We need the cylinder barrel of a small gripper, 1,500 a year. A 19.85 mm piston with a rubber seal runs in it at up to 6 bar, 5 to 70 °C.

Measure from the lower end. The barrel is clamped between two flat bodies 40 mm apart. A 19.92 mm spigot enters it at each end: 7.2 mm from below, 4.5 mm from above. Each spigot carries an O-ring between 1.5 and 3.5 mm from the barrel's end, 20.7 mm across before it is squeezed. Four M3 screws pass along the barrel on a 22 mm square.

Customers fit drop-in switches for 4 mm C-slots, which must not stand out. They sense a magnet in the piston, whose middle stops at 11.7 and 31.7 mm. The whole must stay within 30 mm square. Machine time is the main cost to watch.

Switch slots and screw holes all run lengthways, so an extruded profile in 6063 brings them for one die; only the ends and the bore are left to machine. The profile is 29.4 mm square and is sawn to length.

Each side has two slots of 4.1 mm with a 3 mm mouth, their centres 2.25 mm under the face. That leaves 0.98 mm of wall to the 20 mm bore. The hoop stress there is 0.6 x 10 / 0.98 = 6 MPa, so strength is no issue. The slots run the full length, so a switch can be set at either end position.

The screw holes are 3.4 mm, with 2 mm of wall to the faces. The bore is fine bored to H9 and hard anodised, as the seal rubs on it. Both mouths open to 21 mm, wider than the fitted O-rings, and taper in over 1.4 mm, so the rings slide in without being cut.

CAD program (CadQuery, mm):

```python
"""Barrel."""

import cadquery as cq

BARREL_H = 40
TIE_SPACING = 22
TIE_HOLE = 3.4
BARREL_SIDE = 29.4
BARREL_CORNER = 2.3
BORE = 20  # H9
BORE_LEAD, BORE_LEAD_H = 0.5, 1.4  # 20 degree lead-in, its mouth wider than the fitted O-rings
SLOT_SPACING = 7.7
SLOT_MOUTH = 3
SLOT_D = 4.1  # C-slot for 4 mm cylinder switches of the drop-in kind
SLOT_CENTRE = 2.25  # under the face; leaves 1 mm of wall to the bore
TIES = [(sx * TIE_SPACING / 2, sy * TIE_SPACING / 2) for sx, sy in ((1, 1), (-1, 1), (-1, -1), (1, -1))]


def turned(outline):
    """A solid of revolution about z, from (radius, z) corners."""
    return cq.Workplane("XZ").polyline(outline).close().revolve(360, (0, 0, 0), (0, 1, 0))


def slot_pair():
    """The two C-slots of the +x face."""
    x = BARREL_SIDE / 2 - SLOT_CENTRE
    circles = (
        cq.Workplane("XY")
        .pushPoints([(x, -SLOT_SPACING / 2), (x, SLOT_SPACING / 2)])
        .circle(SLOT_D / 2)
        .extrude(BARREL_H)
    )
    mouths = (
        cq.Workplane("XY")
        .pushPoints([(x + SLOT_D / 2, -SLOT_SPACING / 2), (x + SLOT_D / 2, SLOT_SPACING / 2)])
        .rect(SLOT_D, SLOT_MOUTH)
        .extrude(BARREL_H)
    )
    return circles.union(mouths)


bore, mouth = BORE / 2, BORE / 2 + BORE_LEAD
barrel = (
    cq.Workplane("XY")
    .rect(BARREL_SIDE, BARREL_SIDE)
    .extrude(BARREL_H)
    .edges("|Z")
    .chamfer(BARREL_CORNER)
)
slots = slot_pair()
for i in range(4):
    barrel = barrel.cut(slots.rotate((0, 0, 0), (0, 0, 1), 90 * i))

barrel = barrel.cut(cq.Workplane("XY").circle(bore).extrude(BARREL_H))
barrel = barrel.cut(cq.Workplane("XY").pushPoints(TIES).circle(TIE_HOLE / 2).extrude(BARREL_H))
barrel = barrel.cut(turned([(0, 0), (mouth, 0), (bore, BORE_LEAD_H), (0, BORE_LEAD_H)]))
barrel = barrel.cut(
    turned([(0, BARREL_H), (mouth, BARREL_H), (bore, BARREL_H - BORE_LEAD_H), (0, BARREL_H - BORE_LEAD_H)])
)

result = barrel
```
